Inside a robot's trunk, one piece joins the waist yoke below to two side plates and a back plate. Origin: above the waist's middle, on the yoke's top face; x across, y back.

- Yoke: M6 threads at x = ±24, y = -12 and 18.
- Side plates: inner faces at x = ±118, M5 holes at y = -55, -10 and 35, 5 mm above the yoke.
- Back plate: front face at y = 50, M5 holes at x = ±60, 5 mm up.
- Passing through: a probe 14 across at (0, -40), two 8 mm oil tubes at (±5.5, 0), and cables on both sides.
- On top: two circuit boards, centred at (±76, -10), M3 at 58 x 40.

The waist drive puts up to 297 N m about x through it. Build two a year.

Screws enter this plate from above and from three edges, so its thickness follows from the edge threads: 10 mm leaves 2.5 mm either side of an M5. It is 236 by 120, milled from 6061-T6 and anodised.

The waist torque twists the plate between yoke and side plates, half to each side. The cable windows split it there into strips 8, 60 and 18 mm wide. If the middle one carried it all, its shear stress would be roughly 149,000 / (0.3 × 60 × 10²) = 83 MPa, about half of the 160 at which the alloy yields in shear.

One window, 26 by 28, passes the probe, and one of 28 by 16 passes both oil tubes. Four longer ones, in front of and behind the circuit boards, take the cables. All have 5.5 mm corners, which an ordinary cutter leaves.

The boards' M3 threads go right through. The plate's ends are the seats of the side plates, so they set the trunk's width.

The model, in CadQuery:

```python
"""Deck."""

import math
import cadquery as cq

DECK_T = 10
DECK_Y = (-70, 50)
DECK_SCREWS = [(x, y) for x in (-24, 24) for y in (-12, 18)]
BEAM_HALF = 118
DECK_END_SCREWS = (-55, -10, 35)
DECK_BACK_SCREWS = (-60, 60)
VALVE_BOARD = (66, 48)
BOARD_EDGE = 4
DECK_BOARDS = (76, -10)


def oblong(x0, x1, y0, y1, radius, height):
    return (
        cq.Workplane("XY")
        .center((x0 + x1) / 2, (y0 + y1) / 2)
        .rect(abs(x1 - x0), abs(y1 - y0))
        .extrude(height)
        .edges("|Z")
        .fillet(radius)
    )


PITCHES = {3: 0.5, 4: 0.7, 5: 0.8, 6: 1, 8: 1.25}
CLEARANCE = {3: 3.4, 4: 4.5, 5: 5.5, 6: 6.6, 8: 9}
POINT = 0.5 / math.tan(math.radians(59))  # a drill's point, in diameters


def tapped(at, along, size, engaged):
    """A blind tapped hole from `at`, level with the deck, with its core drilled deeper than the thread."""
    pitch = PITCHES[size]
    core = round(size - pitch - 0.001, 1)
    threaded = round(engaged + 1.5 * pitch + 0.05, 1)
    depth = round(threaded + 1.5 * pitch + 0.2, 1)
    return (
        cq.Workplane(cq.Plane(origin=at, xDir=along, normal=(0, 0, 1)))
        .polyline([
            (0, 0),
            (0, size / 2),
            (threaded, size / 2),
            (threaded, core / 2),
            (depth, core / 2),
            (depth + POINT * core, 0),
        ])
        .close()
        .revolve(360, (0, 0), (1, 0))
    )


deck = oblong(-BEAM_HALF, BEAM_HALF, *DECK_Y, 1, DECK_T)
for window in ((-13, 13, -54, -26), (-14, 14, -8, 8), *((s * 46, s * 100, y0, y1) for s in (-1, 1) for y0, y1 in ((-62, -40), (20, 32)))):  # probe, oil tubes, cables
    deck = deck.cut(oblong(*window, 5.5, DECK_T))

board_screws = [
    (s * DECK_BOARDS[0] + i * (VALVE_BOARD[0] / 2 - BOARD_EDGE), DECK_BOARDS[1] + j * (VALVE_BOARD[1] / 2 - BOARD_EDGE))
    for s in (-1, 1) for i in (-1, 1) for j in (-1, 1)
]
deck = deck.cut(cq.Workplane("XY").pushPoints(DECK_SCREWS).circle(CLEARANCE[6] / 2).extrude(DECK_T))
deck = deck.cut(cq.Workplane("XY").pushPoints(board_screws).circle(3 / 2).extrude(DECK_T))

for s in (-1, 1):
    for y in DECK_END_SCREWS:
        deck = deck.cut(tapped((s * BEAM_HALF, y, DECK_T / 2), (-s, 0, 0), 5, 9))
for x in DECK_BACK_SCREWS:
    deck = deck.cut(tapped((x, DECK_Y[1], DECK_T / 2), (0, -1, 0), 5, 10))

result = deck
```
